- The yoke carries the lid of a drone's pod on a hidden hinge, and lets it open 110°.
- Datum: the middle of the hinge axis. x points along the shut lid, y along the axis, z up.
- Hinge posts: at y ±110, each a fork 13.6 mm wide with an M5 bolt. Friction rings in the fork, 20 mm across, press on the part. A stop across the fork, 8 mm thick, at x 9, z 23, halts the arm when the lid is open.
- Deck: its fixed rim lies between axis and lid, at x 27, z 47 where the arms pass, and at x 32, z 39 by y ±167.
- Lid: M4 screws at x 41, y ±160 and x 90, y ±158, where its curved underside is about 50 and 74 mm up. Inserts are 5 mm across and 5 mm long.
- Two lid ribs: outer faces at y ±102, screwed at x 63, z 49 and x 92, z 60.
- A 6 × 3 mm magnet on one arm works a switch.
- Load: 2.5 N m of hinge friction.
- 100 a year.

The axis lies under the deck and the lid above it, so the arms must reach round the deck's rim. I make each a swan neck whose curve is centred on the hinge axis, with an inner radius of 62 mm. The rim is √(27² + 47²) = 54 mm from the axis. As the lid turns, the neck slides along its own arc and keeps about 8 mm clear.

The pads do not. Left square, their lower front corners at y ±167 would turn at √(35² + 37²) = 51 mm from the axis, and the rim there is √(32² + 39²) = 50 mm from it. Less than 1 mm is too little between a printed part and a thin shell. So these two corners have a 5 mm bevel, seen from above, which leaves about 2 mm.

Each neck is 12 mm thick, which leaves 0.8 mm a side in the fork for the friction rings. The straight part is 15 mm wide. Half of 2.5 N m gives 1,250 / (12 × 15² / 6) = 2.8 MPa.

The necks end in pads about 6 mm thick, shaped to the lid's underside, with holes for the inserts and bosses for the rib screws. The insert holes are 4.6 mm wide: in a 5 mm hole, as wide as the inserts, an insert melted in would find nothing to grip. A bar joins the pads, so both sides turn together. Printing in PA12 gives these curves in one piece without tooling.

CAD program (build123d, mm):

```python
"""Hinge yoke. The origin is the pod's, not the hinge's: the middle of the hinge axis lies at x -356, y 0, z 45."""

from functools import cache
from build123d import *

PLAN = [385, 393, 412, 405, 396, 397, 405, 400, 398]  # radii at the seam, from tail to nose
DECK_LINE = [(0, 0), (2, 25), (12, 55), (48, 94), (100, 131), (165, 166)]  # inset from the plan, height
BELLY_LINE = [(0, 0), (3, -40), (13, -78), (42, -112), (85, -140), (125, -157)]
CROWN_LINE = [(-430, 20), (-340, 88), (-270, 121), (-180, 142), (-70, 148), (50, 143), (150, 128), (250, 104), (330, 80), (430, 44)]
CROWN_R, DRAFT = 2400, 0.06
FLOOR = BELLY_LINE[-1][1]
LID_SIDE = [(-341, 156), (-315, 215), (-275, 271), (-220, 319), (-154, 354), (-80, 375), (0, 382), (60, 382), (110, 377)]
LID_REAR = [(132, 364), (160, 321), (183, 262), (203, 150), (210, 0)]
LID_LIFT = 2
LID_SKIN = 1.2
LID_LAP = 12
BOSS_D = 9
PILOT = 2.3  # for 2.9 thread-forming screws
PRINT_PLAY = 0.25
LID_PIVOT, NECK_Y, NECK_T, NECK_R, NECK_FROM, NECK_ARM = (-356, 45), 110, 12, (62, 80), -70, 15
LID_SCREWS, LID_INSERT = [(-315, 160), (-266, 158)], (4, 5)
INSERT_BITE = 0.4  # a hole is this much narrower than the insert melted into it
LID_PAD, LID_PAD_T, LID_TIE = ((-321, -257), (102, 167)), 6, 8
PAD_BEVEL = 5  # keeps the pads' front corners clear of the deck's rim as the lid turns
FRICTION_D = (20, 14)
MAGNET_AT = 22
BOND = 0.1
RIB_Y = LID_PAD[1][0]
RIB_SCREWS = [(-293, 94), (-264, 105)]
SIDES = (1, -1)  # starboard, port
X, Y, Z = Vector(1, 0, 0), Vector(0, 1, 0), Vector(0, 0, 1)


def facing(point, way):
    return Location(Plane(point, z_dir=way))


def axis_of(place, way=Z):
    return (place * Pos(way)).position - place.position


def polar(length, angle):
    return Vector(length, 0).rotate(Axis.Z, angle)


def span(x, y, z):
    return Solid.make_box(x[1] - x[0], y[1] - y[0], z[1] - z[0], Plane((x[0], y[0], z[0])))


def rod(place, d, depth, above=0.0):
    """A cylinder that goes down from a place."""
    return Solid.make_cylinder(d / 2, depth + above, Plane((0, 0, -depth))).moved(place)


def flipped(place):
    """The port twin of a starboard place."""
    plane = Plane(place)
    over = lambda v: Vector(v.X, -v.Y, v.Z)
    return Location(Plane(over(plane.origin), over(plane.x_dir), over(plane.z_dir)))


def pair(place):
    return [place, flipped(place)]


UNDER = Rot(180, 0, 0)


@cache
def plan_curve():
    radii = PLAN + PLAN[-2:0:-1]
    return Edge.make_spline([polar(r, 360 * k / len(radii)) for k, r in enumerate(radii)], periodic=True)


@cache
def side_curve(up):
    line = DECK_LINE if up > 0 else BELLY_LINE
    return Edge.make_spline([Vector(-inset, z) for inset, z in line], tangents=[Vector(-DRAFT, up), Vector(line[-2][0] - line[-1][0], line[-1][1] - line[-2][1])])


def beside(curve, u, off):
    way = curve % u
    return curve @ u + Vector(way.Y, -way.X) * off


def waterline(out, z, count=32):
    return Wire(Edge.make_spline([beside(plan_curve(), k / count, out) + Z * z for k in range(count)], periodic=True, parameters=list(range(count + 1))))


def flank(up, off, past, count=14):
    """Lofted waterlines above or below the seam, standing off the skin, and running on past the seam."""
    curve = side_curve(up)
    points = [beside(curve, k / count, off * up) for k in range(count + 1)]
    points[0] += (curve % 0) * ((-up * past - points[0].Y) / (curve % 0).Y)
    if up < 0:
        points[-1] += (curve % 1) * ((FLOOR - off - points[-1].Y) / (curve % 1).Y)
    return Solid.make_loft([waterline(p.X, p.Y) for p in points])


@cache
def upper_body(off=0.0, past=0.0):
    """The flank, cut off by the shallow crown; they meet in the lid's crease."""
    curve = Edge.make_spline([Vector(*p) for p in CROWN_LINE])
    ridge = [Vector(p.X, 0, p.Y) for p in (beside(curve, k / 16, -off) for k in range(17))]
    rim = Wire([Edge.make_spline(ridge), *Wire.make_polygon([ridge[-1], (ridge[-1].X, 0, -100), (ridge[0].X, 0, -100), ridge[0]], close=False).edges()])
    keel = Axis((0, 0, -CROWN_R), X)
    return (flank(1, off, past) & Solid.revolve(Face(rim).rotate(keel, -12), 24, keel)).solid()


@cache
def lid_plan(inset=0.0):
    with BuildSketch(mode=Mode.PRIVATE) as plan:
        with BuildLine():
            Line((LID_SIDE[0][0], 0), LID_SIDE[0])
            side = Spline(*LID_SIDE)
            rear = Spline(*LID_REAR, tangents=[(0.62, -0.78), (0, -1)])
            Spline(LID_SIDE[-1], LID_REAR[0], tangents=[side % 1, rear % 0])
            mirror(about=Plane.XZ)
        make_face()
        if inset:
            offset(amount=-inset)
        if inset > 0:
            fillet([v for v in plan.vertices() if v.X < LID_SIDE[1][0] and abs(v.Y) > 1], 30)
    return plan.face()


def upright(face, low=10, high=200):
    return Solid.extrude(face.moved(Pos(0, 0, low)), Z * (high - low))


def where_axis_leaves(body, place):
    """A place on the skin, z along its normal."""
    point, normal = max(body.find_intersection_points(Axis(place.position, axis_of(place))), key=lambda hit: hit[0].dot(axis_of(place)))
    return Location(Plane(point, normal.cross(axis_of(place)).cross(normal), normal))


@cache
def lid_screws():
    return [p for x, y in LID_SCREWS for p in pair(where_axis_leaves(upper_body(LID_LIFT + LID_SKIN), Pos(x, y)))]


MAGNET = Pos(LID_PIVOT[0], 0, LID_PIVOT[1]) * Rot(0, -NECK_FROM, 0) * facing((MAGNET_AT, NECK_Y - NECK_T / 2, 0), Y)
RIB_SEATS = [facing((x, s * RIB_Y, z), -Y * s) for s in SIDES for x, z in RIB_SCREWS]


@cache
def make_hinge_yoke():
    (front, back), (inner, outer) = LID_PAD
    with BuildPart() as yoke:  # two swan necks, each under a pad that the lid is screwed to
        add([span((front, back), sorted((s * inner, s * outer)), (60, 160)) for s in SIDES] + [span((back - LID_TIE, back), (-inner, inner), (60, 160))])
        chamfer([e for e in yoke.edges().filter_by(Axis.Z) if e.center().X < front + 1 and abs(e.center().Y) > outer - 1], PAD_BEVEL)
        add(upright(lid_plan(LID_LAP + 2)), mode=Mode.INTERSECT)
        add(upper_body(LID_LIFT - LID_PAD_T), mode=Mode.SUBTRACT)
        with BuildSketch(*[Plane.XZ.offset(s * NECK_Y) for s in SIDES]):
            Polygon((-300, 84), (back, 104), (back, 160), (-300, 160), align=None)
        extrude(amount=NECK_T / 3, both=True)
        add([rod(p, BOSS_D, NECK_T) for p in RIB_SEATS])
        with BuildSketch(*[Plane((LID_PIVOT[0], s * NECK_Y, LID_PIVOT[1]), X, -Y) for s in SIDES]):
            Circle(NECK_R[1])
            Circle(NECK_R[0], mode=Mode.SUBTRACT)
            Polygon((0, 0), polar(200, NECK_FROM), polar(200, 57), align=None, mode=Mode.INTERSECT)
            with Locations(Pos(polar((NECK_R[1] - NECK_ARM / 2 - 1) / 2, NECK_FROM))):
                SlotCenterToCenter(NECK_R[1] - NECK_ARM / 2 - 1, NECK_ARM, rotation=NECK_FROM)
            Circle(FRICTION_D[0] / 2)
            Circle(2.7, mode=Mode.SUBTRACT)
        extrude(amount=NECK_T / 2, both=True)
        add(upper_body(LID_LIFT - BOND, 40), mode=Mode.INTERSECT)
        add([rod(p, LID_INSERT[0] + 1 - INSERT_BITE, 12) for p in lid_screws()] + [rod(p, PILOT, 9) for p in RIB_SEATS], mode=Mode.SUBTRACT)
        split(bisect_by=Plane.XZ, keep=Keep.TOP)  # the port half; its twin replaces the starboard one, where the cut can miss an insert's hole
        mirror(about=Plane.XZ)
        add(rod(MAGNET * UNDER, 6 + PRINT_PLAY, 3), mode=Mode.SUBTRACT)
    return yoke.part


result = make_hinge_yoke()
```
